- Two spruce bars cross under a guitar's top. One has a slot cut in its free edge where the other passes through. This piece restores that bar's strength.
- The slotted bar is 8 mm wide and 15 mm high. Taking the crossing as datum, the slot reaches 4 mm either way and 7.5 mm deep, and the other bar fills it flush.
- The bar's free edge is flat for at least 45 mm either way.
- Load: about 3.5 N m of bending in the slotted bar at the crossing, steady for years.
- Inside a closed body, 35 to 65% humidity; nobody can reach it later except through the soundhole.
- 20,000 a year.

The slot leaves the bar 7.5 mm of height and a section modulus of about 74 mm³, a quarter of the full 300. A strip across the gap works like the flange of a beam, far from the wood that is left.

I use spruce, so it moves with the bar, sawn 8 mm wide to match it. At 3 mm thick it lifts the modulus to about 290 mm³, practically the uncut value.

The length comes from the glue. Under 3.5 N m the strip carries some 250 N. At 60 mm long it has 26 mm of overlap on each side of the slot, or 208 mm², which gives 1.2 MPa in shear. Its ends are plain saw cuts.

The part in FreeCAD (millimetres):

```python
"""X cap. X = 0 is one end of the strip, so the bars' crossing lies at X = 30; Z = 0 is the glue face, on the slotted bar's free edge."""

import FreeCAD as App
import Part
from FreeCAD import Vector

BRACE_W = 8
CAP_L = 60  # ties the X's lap shut
SLAT_T = 3

# A flat brace along X from 0
result = Part.makeBox(CAP_L, BRACE_W, SLAT_T, Vector(0, -BRACE_W / 2, 0))
Part.show(result)
```
